Each coil side in our stator must be closed off from the earthed core and from the coil next to it. Two of these parts go on every tooth, 24 a motor, 1,200,000 a year.

Measured from the motor's axis, a tooth is 6 mm wide and runs from 21.2 mm radius at the bore to 33.5 mm at the yoke. Teeth stand every 30°, and two neighbouring coils share each slot, half each. The stack is 50 mm long. Moulded formers at both ends carry the wire over the tooth, 3.3 mm above the stack. The coil is wound on a mandrel with this part already in place, and the finished tooth set must then slide into the yoke without scraping the wire.

The winding runs at about 115 °C and sees 325 V from the drive. Every tenth of a millimetre taken here costs copper.

Space decides the material: a moulded wall would take several times the room of 0.2 mm polyester film. The film is cut on a steel-rule die and creased hot, so it keeps its shape on the mandrel.

It lines the bore end, the tooth's flank and the yoke side, with 0.05 mm of play at the tooth and 0.15 mm at the yoke. Two flaps stay open while the coil is wound. Afterwards the long one is folded over the wire and the short one over that, with about 3 mm of overlap. The wire is then enclosed on all sides, so nothing scrapes it when the yoke goes on, and at least two layers of film lie between neighbouring coils.

The liner is 55 mm long. It stands 2.5 mm out of the stack at each end, which lengthens the path from wire to steel and still ends below the formers' 3.3 mm.

CAD program (CadQuery, mm):

```python
"""Slot liner. Creased film that closes one side of a coil off from tooth, yoke and the next phase; z = 0 is the middle of the stack.
Its flaps are folded over each other after winding."""

from math import cos, radians, sin, tan
import cadquery as cq

STACK_L = 50
TEETH = 12
TOOTH_W = 6
SHOE_R = 21.2
YOKE_R = 33.5
HALF_PITCH = 180 / TEETH
LINER_T, LINER_PLAY, LINER_YOKE_PLAY, LINER_GAP, LINER_LAP, LINER_OVERHANG = 0.2, 0.05, 0.15, 0.2, 3.5, 2.5
LINER_FROM, LINER_TO, LINER_FLANK, LINER_L = SHOE_R + LINER_PLAY, YOKE_R - LINER_YOKE_PLAY, TOOTH_W / 2 + LINER_PLAY, STACK_L + 2 * LINER_OVERHANG


def lean(height, angle):
    return height * tan(radians(angle))


COIL_FROM = LINER_FROM + LINER_T
SHORT_FLAP = LINER_GAP / 2
LONG_FLAP = SHORT_FLAP + LINER_T + 0.02


def slot_side(x, offset):
    """A point that far inside the half slot, measured from the slot's middle."""
    return x, lean(x, HALF_PITCH) - offset / cos(radians(HALF_PITCH))


def liner_corners(inset):
    """The liner's outer face, or one that far inside it: short flap, shoe, tooth, yoke, long flap."""
    near, far, flank = LINER_FROM + inset, LINER_TO - inset, LINER_FLANK + inset
    shift = inset * sin(radians(HALF_PITCH))
    return [slot_side(LINER_FROM + LINER_LAP + shift, SHORT_FLAP + inset), slot_side(near, SHORT_FLAP + inset), (near, flank), (far, flank),
            slot_side(far, LONG_FLAP + inset), slot_side(COIL_FROM + 2 * LINER_T + shift, LONG_FLAP + inset)]


outer, inner = liner_corners(0), liner_corners(LINER_T)
liner = (
    cq.Workplane("XY")
    .workplane(offset=-LINER_L / 2)
    .polyline(outer + inner[::-1])
    .close()
    .extrude(LINER_L)
)
for corners, radius in ((outer, 2 * LINER_T), (inner, LINER_T)):
    for x, y in corners[1:-1]:
        liner = liner.edges("|Z").edges(cq.selectors.NearestToPointSelector((x, y, 0))).fillet(radius)

result = liner
```
